- Middle layer of a small servo's body. It holds the motor, takes away its heat (2.4 W lasting) and keeps two covers 19.2 mm apart.
- Datum: middle of the lower face, x along the body.
- Covers: 40 × 20 mm, corner radius 1.6. Four M2 screws run right through at 35.4 × 15.2 mm.
- Motor: 17 mm across, 16 long, axis at x = 10, front face at height 15.5.
- Gear deck: nylon plate 37.64 × 17.64 mm, corner radius 2.1, underside at 15.5. The output's lower bearing, at x = -10 and 5.55 mm above that underside, pushes it sideways with up to 305 N.
- Sensor under the deck at x = -10: 11 mm long, 16.6 wide over its ears.
- Lower cover's lugs: 0.6 mm high, outer faces 37.4 × 17.4 mm apart.
- Lead grommet at the lower edge of the end x = -20: neck 6 × 3.4 mm, to be squeezed to 3.2.
- Must pass a 41 × 20.5 mm window. Dust and spray.
- 30,000 a year.

Heat and a constant outline both point to an aluminium extrusion, sawn to length, milled at its ends and bored for the motor. The section holds a 17.05 mm motor seat and a room for the sensor behind 1.4 mm walls. The screw channels are 2.2 mm across and slit open by 1.5 mm; closed, each would need its own thin mandrel in the die.

A rebate of 37.8 × 17.8 mm, 3.7 deep, takes the deck with 0.08 mm a side. It leaves only 0.3 mm of ledge along the long walls, so a rib on each, 1.1 mm high and at x = -6.5, carries the deck beside the output. A second rebate, 37.6 × 17.6 × 0.8 mm, takes the cover's lugs. Both rebates and the motor seat have 0.3 mm lead-ins. The grommet's notch is 6 × 3.2 mm and open downward, so the grommet slides in with its lead attached. Red anodising protects the outside.

Dry, both end faces would let spray in at the covers, and the slit channels would lead it inside from the screw heads. So each end face gets a 0.5 mm bead of neutral-curing silicone when the servo is closed, and each screw a drop under its head. The bead runs outside the screws and, at the lower end, on across the grommet's neck; where the face is narrowest, 1.1 mm less the lead-in, it has 0.8 mm to lie on. The screws are tightened while the silicone is wet, so that the covers still seat on the metal, and what comes out is wiped off, so that the body passes its window. To open the servo again, the beads have to be cut.

The part in build123d (millimetres):

```python
"""Middle case. z counts from the servo's underside, 4.8 mm below this part's lower face."""

from build123d import *

LENGTH = 40
WIDTH = 20
CORNER_R = 1.6
LOWER_SEAM, UPPER_SEAM = 4.8, 24
SCREW_PITCH = (35.4, 15.2)
SCREW_CLEAR = 2.2
WALL = 1.2
PLAY = 0.1  # a side, where a moulding is located
LEAD_IN = 0.3
CASE_WALL, SEAT_WALL = 1.4, 1.3
CHANNEL_SLIT, CHANNEL_WALL, WEB_R = 1.5, 1.2, 0.5
REBATE_R, LOWER_REBATE = 2.1, 0.8
DECK_LEDGE, DECK_LEDGE_X = (1.6, 1.1), -6.5  # a rib on each long wall carries the deck beside the output
NOTCH = (6, 3.2)  # for the grommet's neck
OUTPUT_X = -10
OUTPUT_CENTRES = 11
MOTOR_CENTRES = 9
CENTRE_X = OUTPUT_X + OUTPUT_CENTRES
MOTOR_X = CENTRE_X + MOTOR_CENTRES
DECK_SEAT = 20.3
MOTOR_D = 17
MOTOR_SEAT_D = 17.05
UP = (Align.CENTER, Align.CENTER, Align.MIN)
DOWN = (Align.CENTER, Align.CENTER, Align.MAX)
INSIDE = (LENGTH - 2 * WALL, WIDTH - 2 * WALL)
DECK_REBATE = tuple(size + 2 * PLAY for size in INSIDE)
QUARTERS = [(1, 1), (-1, 1), (-1, -1), (1, -1)]
SCREWS = [(i * SCREW_PITCH[0] / 2, j * SCREW_PITCH[1] / 2) for i, j in QUARTERS]


def level(z):
    return Plane.XY.offset(z)


def case_section(seat_d=MOTOR_SEAT_D):
    """The extrusion: a room for the electronics, the motor's seat, and four open screw channels."""
    with BuildSketch() as room:
        with Locations((CASE_WALL - LENGTH / 2, 0)):
            Rectangle(LENGTH / 2 - CASE_WALL + MOTOR_X, WIDTH - 2 * CASE_WALL, align=(Align.MIN, Align.CENTER))
        with Locations((MOTOR_X, 0)):
            Circle(MOTOR_D / 2 + SEAT_WALL, mode=Mode.SUBTRACT)
        with Locations(SCREWS):
            Circle(SCREW_CLEAR / 2 + CHANNEL_WALL, mode=Mode.SUBTRACT)
        with Locations([(DECK_LEDGE_X, j * (WIDTH / 2 - CASE_WALL)) for j in (1, -1)]):
            Rectangle(DECK_LEDGE[0], 2 * DECK_LEDGE[1], mode=Mode.SUBTRACT)
        fillet(room.vertices(), WEB_R)
    with BuildSketch() as section:
        RectangleRounded(LENGTH, WIDTH, CORNER_R)
        add(room.sketch, mode=Mode.SUBTRACT)
        with Locations((MOTOR_X, 0)):
            Circle(seat_d / 2, mode=Mode.SUBTRACT)
        for k, screw in enumerate(SCREWS):
            with Locations(Location(screw, 225 + 90 * k)):
                Circle(SCREW_CLEAR / 2, mode=Mode.SUBTRACT)
                Rectangle(3 * CHANNEL_WALL, CHANNEL_SLIT, align=(Align.MIN, Align.CENTER), mode=Mode.SUBTRACT)
    return section.sketch


with BuildPart() as case:
    extrude(level(LOWER_SEAM) * case_section(), amount=UPPER_SEAM - LOWER_SEAM, dir=(0, 0, 1))
    # rebates for the deck and for the bottom cover's lugs; the face left round each takes a bead of silicone
    for size, z, depth in ((DECK_REBATE, DECK_SEAT, UPPER_SEAM - DECK_SEAT), (INSIDE, LOWER_SEAM, LOWER_REBATE)):
        with BuildSketch(level(z)):
            RectangleRounded(*size, REBATE_R)
        extrude(amount=depth, mode=Mode.SUBTRACT)
    # lead-ins at both rebates and at the motor's seat
    for end in (0, -1):
        chamfer(case.faces().sort_by(Axis.Z)[end].inner_wires()[0].edges(), LEAD_IN)
    with Locations((MOTOR_X, 0, DECK_SEAT)):
        Cone(MOTOR_SEAT_D / 2 - LEAD_IN, MOTOR_SEAT_D / 2 + LEAD_IN, 2 * LEAD_IN, align=DOWN, mode=Mode.SUBTRACT)
    with Locations((-LENGTH / 2, 0, LOWER_SEAM)):
        Box(4 * CASE_WALL, *NOTCH, align=UP, mode=Mode.SUBTRACT)

result = case.part
```
